Eight of these make the connection in an RJ45 jack, so we need 1.6 million a year. y runs rearward, z up, mm.

Each lives in a plastic slot 0.6 wide at the front and 0.51 at the rear, from y −16.5 to −7.1 and z 2.85 to 8.3. The plug slides in over a floor at z 4.8 and stops at y −8.45. Depending on its crimping, its blade's underside then sits at z 5.50 to 5.76, and it must be pressed with at least 0.98 N. The free end must not escape from its slot. Between neighbouring slots there is wall only up to z 3.65, above z 7.5 behind the plug's stop, and behind y −7.9; the rest is open.

The other end leaves through a hole between z 4.71 and 5.17, y −6.9 to −6.05, which has to hold it until it is soldered to the underside of a board at z 5.15, starting at y −6.0. The part goes in from the front. Expect many plug insertions.

There is under 10 mm of slot, so the spring is folded into a hairpin: a leg along the slot's floor, a fold at the front, and an arm coming back under the plug.

It is blanked flat from 0.45 phosphor bronze strip and stands on edge. No bending is needed, and the outline can put metal where the stress is: 0.65 at the fold, 0.54 at the arm's root, 0.36 further out.

The arm lies about level with the plug's floor up to y −12.65, then rises at 21° to about z 6.5, so every blade pushes it down. The tip turns up to z 8.1 and stays guided in its slot: at rest it stands between the walls above z 7.5, and a plug that presses it below them also swings it back between those behind y −7.9. I estimate 1.0 N on the shallowest blade, which is tight and must be measured.

The tail is 0.42 high with 0.06 barbs above and below, 0.08 more than the hole. Gold goes only on the arm, where the plug rubs.

The model, in CadQuery:

```python
"""Jack contact. A flat hairpin that stands on edge, drawn free."""

from math import radians, tan
import cadquery as cq

BELLY = 2.9
BOARD_Z = BELLY + 2.25
JACK_FLOOR = 4.8
CATCH_Y = -14.5
PLUG_STOP = CATCH_Y + 6.05
INSERT_END = PLUG_STOP + 1.2
COMB_FLOOR = 2.85
COMB_TOP = 8.3
CONTACT_W = 0.45
CONTACT_T = 0.36
KNEE_Y, KNEE_Z, CONTACT_SLOPE = -12.65, 4.85, 21  # 1.0 N at least on any plug; the arm lies level with the floor up to its knee
FOLD_Y, FOLD_T, LEG_T, ARM_ROOT_T, FOLD_R, SLIT_R = -15.4, 0.65, 0.6, 0.54, 0.88, 0.33  # thickest where it bends most
TAIL_Y, TAIL_T, BARB_Y, BARB_L, BARB_H = -4.3, 0.42, -6.7, 0.5, 0.06


def contact_corners():
    """The contact's outline as (y, z, radius): from the tail's top through the slit and over the tip, then round the fold and back underneath."""
    low, high, leg, tail, top = COMB_FLOOR + 0.05, JACK_FLOOR - 0.05, COMB_FLOOR + 0.2, BOARD_Z - TAIL_T, COMB_TOP - 0.2
    crest = KNEE_Z + (PLUG_STOP - KNEE_Y) * tan(radians(CONTACT_SLOPE))
    barb = [(TAIL_Y, 0), (BARB_Y + BARB_L, 0), (BARB_Y, BARB_H), (BARB_Y - BARB_H, 0)]
    upper = [*[(y, BOARD_Z + h, 0) for y, h in barb], (INSERT_END - 0.1, BOARD_Z, 0.4), (PLUG_STOP - 0.25, leg + CONTACT_T, 0.4),
             (KNEE_Y + 2, leg + CONTACT_T - 0.04, 5), (FOLD_Y + FOLD_T, low + LEG_T, SLIT_R), (FOLD_Y + FOLD_T, high - ARM_ROOT_T, SLIT_R),
             (KNEE_Y + 0.1, KNEE_Z - CONTACT_T - 0.01, 2.4), (PLUG_STOP + CONTACT_T, crest - 0.25, 0.5), (PLUG_STOP + CONTACT_T, top, 0.15),
             (PLUG_STOP, top, 0.15), (PLUG_STOP, crest, 0.2), (KNEE_Y, KNEE_Z, 2), (FOLD_Y, high, FOLD_R)]
    lower = [(FOLD_Y, low, FOLD_R), (PLUG_STOP - 0.05, leg, 0.7), (INSERT_END + 0.15, tail, 0.3), *[(y, tail - h, 0) for y, h in barb[::-1]]]
    return upper, lower


corners = sum(contact_corners(), [])
blank = cq.Sketch().polygon([corner[:2] for corner in corners + corners[:1]])
for y, z, radius in corners:
    if radius:
        blank = blank.reset().vertices(cq.selectors.NearestToPointSelector((y, z, 0))).fillet(radius)
blank = blank.reset()

result = cq.Workplane("YZ", origin=(-CONTACT_W / 2, 0, 0)).placeSketch(blank).extrude(CONTACT_W)
```
